Two joints of a robot arm need a hard stop each, and I want one part for both. It sits in a blind bore in a cast housing, 32 mm H7 and 52 mm deep, and stands out square to the face. A urethane sleeve, 32 mm bore, 40 mm outside and 56 mm long, goes over the outer end.

The moving arm strikes the sleeve from either side. At the shoulder the drive can push with 26 kN; take it as acting 55 mm from the face. At the elbow it is 11 kN, with the arm's flank starting about 40 mm out. In a runaway the post should give before the casting does, and then be replaceable from outside. Dry hall, 400 a year.

The post must outlast the drive's push but bend in a crash, so I want a tough steel and leave it soft: S355. At 32 mm thick it yields at 345 MPa, so its full plastic moment is 32³/6 x 345 = 1.88 kN m, or 34 kN at 55 mm. That is above the 26 kN the drive can make. At 26 kN the outer fibres already yield a little, which I accept in a stop.

It is a plain turned and ground pin, 120 mm long: 50 mm in the bore and 70 mm outside, which holds the whole sleeve and gives the elbow's flank 30 mm to bear on.

The pin is ground 0.05 mm over size and pressed in, so it needs no screws. Air trapped in the blind bore would fight the press, so a shallow groove, 4 mm wide, runs along the pressed length and just out of the face. An M12 thread, 20 mm deep in the outer end, takes a puller.

The part in FreeCAD (millimetres):

```python
"""Stop post."""

import math
import FreeCAD as App
import Part
from FreeCAD import Vector

LEAD = 0.5  # lead-in chamfer of seats, spigots and shaft ends
PITCH = {12: 1.75}  # ISO 261, coarse


def tapped(level, m, depth):
    """The room of a tapped hole that goes down from level on the Z axis."""
    # the tap drill goes three pitches deeper
    deep = depth + 3 * PITCH[m]
    thread = Part.makeCylinder(m / 2, depth, Vector(0, 0, level - depth))
    drill = Part.makeCylinder((m - PITCH[m]) / 2, deep, Vector(0, 0, level - deep))
    return thread.fuse(drill)


def recess(x, depth, width, z0, z1, r):
    """A milled recess in the +X side, from x inwards, with its upper corners rounded."""
    floor, w = x - depth, width / 2
    u, v, k = w - r, z1 - r, r * math.sqrt(0.5)
    a, b = Vector(floor, -w, z0), Vector(floor, w, z0)
    c, d = Vector(floor, w, v), Vector(floor, u, z1)
    e, f = Vector(floor, -u, z1), Vector(floor, -w, v)
    wire = Part.Wire([
        Part.LineSegment(a, b).toShape(),
        Part.LineSegment(b, c).toShape(),
        Part.Arc(c, Vector(floor, u + k, v + k), d).toShape(),
        Part.LineSegment(d, e).toShape(),
        Part.Arc(e, Vector(floor, -u - k, v + k), f).toShape(),
        Part.LineSegment(f, a).toShape(),
    ])
    return Part.Face(wire).extrude(Vector(depth, 0, 0))


POST_D = 32
POST_IN = 50
POST_OUT = 70

# pressed in, H7/s6; the groove lets the air out
post = Part.makeCylinder((POST_D + 0.05) / 2, POST_IN + POST_OUT, Vector(0, 0, -POST_IN))
post = post.makeChamfer(LEAD, [e for e in post.Edges if isinstance(e.Curve, Part.Circle)])

post = post.cut(recess(POST_D / 2 + 0.2, 0.8, 4, -POST_IN - 5, 5, 1.99))
post = post.cut(tapped(POST_OUT, 12, 20))

result = post.removeSplitter()
Part.show(result)
```
